Background: a robot gripper rides on a round, sprung rod. This part fixes the rod to the customer's bracket and guides it.

Requirements:
- Bracket: hole of 12.2 to 12.5 mm (on the mount with the hexagonal block, which is 13.9 mm across its corners and can't pass the hole, an open slot 12.2 to 12.5 mm wide) in plate 3 to 6 mm thick, clamped between two M12 x 1 nuts, each 3 mm thick.
- Rod: 6.94 mm diameter, brass, sliding up to 13.5 mm and free to swivel.
- Fingertips hang up to 82 mm below the lower end. Play there: 1 mm either way at most.
- Sideways moment from gripper and load: up to 0.3 N m.
- Lower end: a spring, 9.5 mm outside and 8.3 mm inside, presses with 2 to 6 N, and an 8 mm collar on the rod stops against the face.
- Upper end: a 9 mm washer on the rod, or on one mount a 12 mm hexagonal block, stops against the face at each return.
- Greased at assembly, indoors.
- 4,000 a year.

The sleeve is one turned piece of nickel-plated brass, threaded M12 x 1 over its full length so the nuts can sit anywhere.

Length settles the play. At 16.5 mm, with the bore reamed to 7.00 mm, the rod can tilt by 0.06 / 16.5. Over the 90 mm from the sleeve's middle to the tips that makes 0.33 mm either way. The 0.3 N m moment gives 300 / 16.5 = 18 N at each end of the bore, which is light for a greased brass guide. Two nuts and a 6 mm plate take 12 mm, so the length is enough for them too.

The ends differ. The lower one has a 0.3 mm lead-in for the rod. It opens to 7.6 mm, so the 8 mm collar still lands on the face. The upper edge is broken by only 0.1 mm, to leave the 9 mm washer as wide a ring as possible.

The model, in CadQuery:

```python
"""Guide sleeve."""

import cadquery as cq

SLIDE_D = 7
SLEEVE_D, SLEEVE_L = 12, 16.5  # M12 x 1, for a bracket hole of 12.2 to 12.5; the mount with the hexagonal block needs an open slot
LEAD_IN = 0.3
THREAD_LEAD = 0.7
EDGE_BREAK = 0.1  # at the upper end, where the washer or block needs the face to stop on


def sleeve_outline():
    r = SLEEVE_D / 2
    return [(r - THREAD_LEAD, 0), (r, THREAD_LEAD), (r, SLEEVE_L - THREAD_LEAD), (r - THREAD_LEAD, SLEEVE_L)]


def sleeve_bore(d):
    """(radius, z) of a sleeve's bore, from the upper end down to the lead-in that takes the rod."""
    return [(d / 2 + EDGE_BREAK, SLEEVE_L), (d / 2, SLEEVE_L - EDGE_BREAK), (d / 2, LEAD_IN), (d / 2 + LEAD_IN, 0)]


result = (
    cq.Workplane("XZ")
    .polyline(sleeve_outline() + sleeve_bore(SLIDE_D))
    .close()
    .revolve(360, (0, 0, 0), (0, 1, 0))
)
```
